The outer side plate of a carriage bogie; it must come off to reach the drive sprocket. Sizes are from the point midway between the wheels, heights from the rail's top.

- Wheel axles end in 25 mm spigots at ±440, 80 up, with 2 kN each.
- Hold-down rollers sit in eccentric sleeves, 24 in diameter and 18 long, at ±150, 13 up. They push down with 6 kN each.
- Webs behind the plate are tapped M12 at ±150, 67 and 99 up.
- A sprocket guard needs M10 threads at ±120, and on the left bogie a cable bracket at -195 and -265, all 137 up.
- End switches look up from 30 below the rail's top. They must sense the plate's lower edge; their range is 8 mm.

Twelve a year, for left and right.

The roller sleeves are 18 mm long and should be held over their whole length, so the plate is 20 mm thick, in S355. It measures 1,000 x 190 mm, which leaves 60 mm from each axle to the plate's end.

The lower edge lies 25 mm below the rail's top. That is 5 mm above the switches, inside their range, and leaves 26 mm of steel under the roller holes. The corners are cut off by 60 mm.

The outline is laser-cut. The axle and sleeve holes are reamed, because they set the wheels and the play of the rollers. The web bolts get 13.5 mm clearance holes, so the fitted holes decide where the plate sits. Every plate has the cable bracket's threads, so one pattern fits both sides. It is painted before it is bolted on.

CAD program (FreeCAD, mm):

```python
"""Outer bogie plate. y is up; the origin is midway between the wheels, on the drive shaft's axis, 135.9 above the rail's top."""

import math
import FreeCAD as App
import Part
from FreeCAD import Vector


class Hole:
    """a drilled hole through a plate"""

    def __init__(self, x, y, d, tap=False, ream=False):
        self.x, self.y, self.d, self.tap, self.ream = x, y, d, tap, ream


SIDES = (-1, 1)
RAIL_TOP = 335
RACK_CHANNEL_WALL = 2.5
HOLD_DOWN_WALL = 8
HOLD_DOWN_TOP = 380
RACK_CHAIN_PITCH = 38.1
RACK_CHAIN_HEIGHT = 33.4
LEAD_IN = 0.5  # chamfer of shaft ends and reamed seats
TRAVEL_TEETH = 19
TRAVEL_PITCH_R, MESH_PLAY = RACK_CHAIN_PITCH / 2 / math.sin(math.pi / TRAVEL_TEETH), 1  # ISO 606; the roots stay this far off the rollers
RACK_Z = RAIL_TOP + RACK_CHANNEL_WALL + RACK_CHAIN_HEIGHT / 2
TRAVEL_Y, TRAVEL_Z = -2420, RACK_Z + TRAVEL_PITCH_R + MESH_PLAY
BOGIE_T = 20
BOGIE_L = 1000
OUTER_LOW = 310
OUTER_TOP = 500
BOGIE_CHAMFER = 60
WHEEL_D = 160
WHEEL_BASE = 880
WHEEL_Z = RAIL_TOP + WHEEL_D / 2
WHEEL_BEARING = (25, 52, 15)  # 6205
FOLLOWER_D = 47
HOLD_ROLLER_AT = 150
HOLD_PLAY = 0.5
FOLLOWER_SLEEVE = (24, 18)  # its eccentric sleeve sets the play by 1 either way; drawn concentric
HOLD_ROLLER_Z = HOLD_DOWN_TOP - HOLD_DOWN_WALL - FOLLOWER_D / 2 - HOLD_PLAY
WEB_BOLT_Z = (402, 434)
GUARD_SCREWS = 240
TOW_Y = TRAVEL_Y - 230
TOW_SCREWS = 70
BRACKET_SCREW_Z = 472
AXLE_HOLES = [Hole(s * WHEEL_BASE / 2, WHEEL_Z - TRAVEL_Z, WHEEL_BEARING[0], ream=True) for s in SIDES]
OUTER_HOLES = (AXLE_HOLES + [Hole(s * HOLD_ROLLER_AT, HOLD_ROLLER_Z - TRAVEL_Z, FOLLOWER_SLEEVE[0], ream=True) for s in SIDES]
               + [Hole(s * HOLD_ROLLER_AT, z - TRAVEL_Z, 13.5) for s in SIDES for z in WEB_BOLT_Z]
               + [Hole(s * GUARD_SCREWS / 2, BRACKET_SCREW_Z - TRAVEL_Z, 10, tap=True) for s in SIDES]
               + [Hole(TOW_Y - TRAVEL_Y + s * TOW_SCREWS / 2, BRACKET_SCREW_Z - TRAVEL_Z, 10, tap=True) for s in SIDES])


def outer_outline():
    x, c = BOGIE_L / 2, BOGIE_CHAMFER
    low, top = OUTER_LOW - TRAVEL_Z, OUTER_TOP - TRAVEL_Z
    points = [(-x + c, low), (x - c, low), (x, low + c), (x, top - c),
              (x - c, top), (-x + c, top), (-x, top - c), (-x, low + c)]
    return Part.Face(Part.makePolygon([Vector(px, py, 0) for px, py in points + points[:1]]))


outline = outer_outline()
t = BOGIE_T
holes = OUTER_HOLES

part = outline.extrude(Vector(0, 0, t))
part = part.cut([Part.makeCylinder(hole.d / 2, t, Vector(hole.x, hole.y, 0)) for hole in holes])

seats = [(hole.x, hole.y) for hole in holes if hole.ream]
seat_edges = []
for edge in part.Edges:
    if isinstance(edge.Curve, Part.Circle):
        center = edge.Curve.Center
        if any(math.hypot(center.x - x, center.y - y) < 1 for x, y in seats):
            seat_edges.append(edge)
part = part.makeChamfer(LEAD_IN, seat_edges)

result = part
Part.show(result)
```
